A robot arm stands on a machined plate that is levelled on top of a frame of 60 mm square steel tubes. In each inner corner of the frame's top, this part takes the three M8 screws that go up into that plate. Measured from the point where the inner faces of the two tubes meet, the screws stand at (22, 66), (32, 32) and (66, 22) mm; a leg reaches in 10 mm past both faces there, with its corner rounded to a 10 mm radius, and the part's top lies level with the tubes. When the arm brakes hardest, about 3,400 N m (2,450 at the shoulder, and 2.1 kN of side force 450 mm above the plate) tips the plate over screw groups 250 mm apart one way and 370 the other, so in the worst direction one corner pulls with 8.2 kN. The hall is dry, and 160 are needed a year.

The part turns an 8.2 kN pull, 40 mm from the tubes on average, into their inner faces. I plasma-cut it from 19.05 mm S235, drill it and weld it in along two straight edges of 65 mm. If one edge carried everything, 8,200 N x 40 mm / (65 x 19.05² / 6) = 83 MPa, well below the 225 at which S235 more than 16 mm thick yields.

The inner corner is cut off at 25 mm, which clears the leg's rounded corner by 7.7 mm. The opposite corner is cut off too, as no screw needs it. The holes are 10 mm for M8, so each screw has 1 mm of room all round: the frame is welded, and its corners will not land exactly under the threads. All edges are straight, which suits plasma cutting, and tumbling takes off the burr before welding.

The model, in CadQuery:

```python
"""Corner plate."""

import cadquery as cq

PLATE = 19.05
CORNER_PLATE, CORNER_CLIP, CORNER_SCREWS = (90, PLATE), 25, [(22, 66), (32, 32), (66, 22)]

CORNER_OUTLINE = [
    (CORNER_CLIP, 0),
    (CORNER_PLATE[0], 0),
    (CORNER_PLATE[0], CORNER_CLIP),
    (CORNER_CLIP, CORNER_PLATE[0]),
    (0, CORNER_PLATE[0]),
    (0, CORNER_CLIP),
]

result = (
    cq.Workplane("XY")
    .polyline(CORNER_OUTLINE)
    .close()
    .extrude(CORNER_PLATE[1])
    .faces(">Z")
    .workplane(origin=(0, 0, 0))
    .pushPoints(CORNER_SCREWS)
    .hole(10)
)
```
